Two folding blades swing between a propeller's hub plate and the cap asked for here. The plate is an oval of 23.3 x 21.8 mm. On it two posts, 4.1 mm thick and 15 mm apart, each with a 2.05 mm hole right through, rise 2.7 mm; their tops are the datum. The blades' 2.4 mm roots turn on the posts. The motor shaft ends 0.9 mm below the datum, and the hub can be pushed down 0.7 mm over it. At 7500 rpm each blade pulls outward with about 140 N, which plate and cap should share. The same cap has to suit propellers of both hands, 1,200,000 a year in all, outdoors and in the airstream.

Plate and cap each take about 70 N from a blade. Rivets through the posts tie them together. At each rivet the cap is 1.4 mm thick, so the hole bears 70 / (2.05 x 1.4) = 24 MPa, which glass-filled nylon carries.

The outline repeats the plate's oval and slopes inward to a low dome, so the hub has no square upper edge in the airstream. Oval and hole pattern are symmetrical, and one mould therefore serves both hands.

The rivets' heads sit in 3.7 mm recesses. Below the dome the cap would be 3.5 mm thick in the middle and would sink as it cools. An 8 mm hollow from below, 1.8 mm deep with 3 degrees of draft, brings that to 1.7 mm, close to the thickness at the rivets. It also adds room above the shaft, which already stays 0.2 mm below the cap when the hub is pushed down. Round the hollow the cap is still 2.8 mm thick, and 2.3 mm beyond the dome, so a faint sink mark may show there.

The model, in FreeCAD:

```python
"""Propeller cap. The datum, the tops of the hub's posts, lies at z = 25.9; z runs up along the motor's axis."""

import math
import FreeCAD as App
import Part
from FreeCAD import Vector

PIVOT_R = 7.5
HUB_L = 23.3
HUB_W = 17
CAP_LOW = 25.9
CAP_TOP = 27.3


def slope(degrees):
    return math.tan(math.radians(degrees))


def polar(r, degrees):
    return r * math.cos(math.radians(degrees)), r * math.sin(math.radians(degrees))


def cone(root, tip, d, draft=0):
    """A round from root to tip, d across at the tip and drafted toward the root."""
    way = Vector(*tip) - Vector(*root)
    if draft:
        return Part.makeCone(d / 2 + way.Length * slope(draft), d / 2, way.Length, Vector(*root), way)
    return Part.makeCylinder(d / 2, way.Length, Vector(*root), way)


def uprights(spots, root, tip, d, draft=0):
    """A pattern of rounds along z."""
    return [cone((x, y, root), (x, y, tip), d, draft) for x, y in spots]


def make_lens(d, rise):
    """A low dome, d across, standing on z = 0."""
    r = ((d / 2) ** 2 + rise ** 2) / (2 * rise)
    low = math.degrees(math.asin((r - rise) / r))
    return Part.makeSphere(r, Vector(0, 0, rise - r), Vector(0, 0, 1), low, 90, 360)


def hub_outline(z, less=0):
    ellipse = Part.Ellipse(Vector(0, 0, z), HUB_L / 2 - less, HUB_W / 2 + 2.4 - less)
    return Part.Wire([ellipse.toShape()])


def pivots():
    return [polar(PIVOT_R, a) for a in (0, 180)]


cap = Part.makeLoft([hub_outline(CAP_LOW), hub_outline(CAP_LOW + 0.8, 0.1), hub_outline(CAP_TOP + 0.9, 2.2)], True, True)
lens = make_lens(10.6, 1.2).translated(Vector(0, 0, CAP_TOP + 0.9))
cap = cap.fuse(lens).removeSplitter()
for tool in [*uprights(pivots(), 30, CAP_TOP, 3.7), *uprights(pivots(), 25, 28, 2.05), cone((0, 0, 25), (0, 0, CAP_TOP + 0.4), 8, 3)]:
    cap = cap.cut(tool)

result = cap.removeSplitter()
Part.show(result)
```
